Two equal plates, one on each side, carry the pilot's camera in the nose of a quadcopter. The datum is the camera's pivot.

- The camera weighs 8 g and has two M2 threads in each side, one at the pivot and one 5.5 mm below it when level.
- The pilot sets it by hand from level to at least 35 degrees up. It must stay there in flight and not turn past its range.
- The lower deck's top face is 16.85 mm below the pivot, and the upper deck's underside 16.15 mm above. Both decks are 2.5 mm thick.
- Each deck has a slot 12.1 by 2.1 mm, centred on the pivot fore and aft, with its length fore and aft.
- Screws nearby draw the decks onto 33 mm posts.
- A loose plate would shake the picture.
- Crews replace broken plates; 4,000 a year.

A shaking picture is the main risk, so the plate must be held without play. I rout it from 2 mm phenolic laminate, which is light and fits the 2.1 mm slots if the sheet is no thicker than 2.05 mm. Stock sheet can run more than 0.1 mm over, so each sheet is measured before routing.

A tab 12 mm long passes through each deck and ends flush with its far side. The tabs only locate the plate. Its shoulders are 33.08 mm apart against the 33 mm gap, so the deck screws pinch them by 0.08 mm and take up all looseness. That holds only if the shoulders are routed to 33.08 ±0.05 mm and the posts cut to between 32.95 and 33 mm, which leaves a pinch of at least 0.03 mm: at a router's usual ±0.1 mm a plate could come out at 32.98 mm and rattle. Small round reliefs where tab meets shoulder let the shoulders seat right into the corner.

The camera turns on a screw in a 2.2 mm hole. The second screw runs in an arc of 5.5 mm radius that spans 40 degrees, and the ends of the arc are the stops. Tightening the screws holds any angle between. The arc leaves 3.3 mm of laminate round the pivot hole. Nothing about the plate is handed, so one shape serves both sides.

CAD program (CadQuery, mm):

```python
"""Camera plate, drawn flat: x points to the tail and y up. Origin at the camera's pivot."""

import math
import cadquery as cq

BUTTON_HEAD = 1.65  # the craft rests on its ISO 7380 M3 heads
BOTTOM_T, ARM_T, MIDDLE_T, TOP_T = 2.5, 6, 2, 2.5
STANDOFF_L = 25
BOTTOM_Z = BUTTON_HEAD
ARM_Z = BOTTOM_Z + BOTTOM_T
MIDDLE_Z = ARM_Z + ARM_T
DECK_Z = MIDDLE_Z + MIDDLE_T
TOP_Z = DECK_Z + STANDOFF_L
ROOF_Z = TOP_Z + TOP_T
M2_CLEAR = 2.2
CAMERA_Z = 21
TILT_MAX = 40
LOCK_R = 5.5
CAMERA_PLATE_T = 2
TAB_L = 12
TAB_RELIEF = 1.7
SHOULDER_PINCH = 0.04  # each shoulder of a camera plate stands this proud, so that the nose screws clamp it between the decks


def polar(radius, angle):
    return radius * math.cos(math.radians(angle)), radius * math.sin(math.radians(angle))


low, high = ARM_Z - CAMERA_Z - SHOULDER_PINCH, TOP_Z - CAMERA_Z + SHOULDER_PINCH
tab_low, tab_high = BOTTOM_Z - CAMERA_Z, ROOF_Z - CAMERA_Z
tab_x = TAB_L / 2
relief_x = (TAB_L + TAB_RELIEF) / 2
relief_r = TAB_RELIEF / 2

# Outline with a tab at each end and a round relief at each tab's root
plate = (
    cq.Workplane("XY")
    .moveTo(-10, low)
    .lineTo(-tab_x - TAB_RELIEF, low)
    .threePointArc((-relief_x, low + relief_r), (-tab_x, low))
    .lineTo(-tab_x, tab_low)
    .lineTo(tab_x, tab_low)
    .lineTo(tab_x, low)
    .threePointArc((relief_x, low + relief_r), (tab_x + TAB_RELIEF, low))
    .lineTo(12, low)
    .lineTo(10, -5)
    .lineTo(10.5, high)
    .lineTo(tab_x + TAB_RELIEF, high)
    .threePointArc((relief_x, high - relief_r), (tab_x, high))
    .lineTo(tab_x, tab_high)
    .lineTo(-tab_x, tab_high)
    .lineTo(-tab_x, high)
    .threePointArc((-relief_x, high - relief_r), (-tab_x - TAB_RELIEF, high))
    .lineTo(-10, high)
    .close()
    .extrude(CAMERA_PLATE_T / 2, both=True)
    .edges("|Z and (<Y or >Y)")
    .fillet(0.6)
)
for x, y, radius in [(-10, low, 0.5), (12, low, 0.5), (10, -5, 12), (10.5, high, 0.5), (-10, high, 0.5)]:
    plate = plate.edges(cq.selectors.NearestToPointSelector((x, y, 0))).fillet(radius)

# Arc slot for the tilt lock
start, end = 270 - TILT_MAX, 270
middle = (start + end) / 2
inner, outer = LOCK_R - M2_CLEAR / 2, LOCK_R + M2_CLEAR / 2
slot = (
    cq.Workplane("XY")
    .moveTo(*polar(inner, start))
    .threePointArc(polar(inner, middle), polar(inner, end))
    .tangentArcPoint(polar(outer, end), relative=False)
    .threePointArc(polar(outer, middle), polar(outer, start))
    .tangentArcPoint(polar(inner, start), relative=False)
    .close()
    .extrude(CAMERA_PLATE_T, both=True)
)
pivot = cq.Workplane("XY").circle(M2_CLEAR / 2).extrude(CAMERA_PLATE_T, both=True)

result = plate.cut(slot).cut(pivot)
```
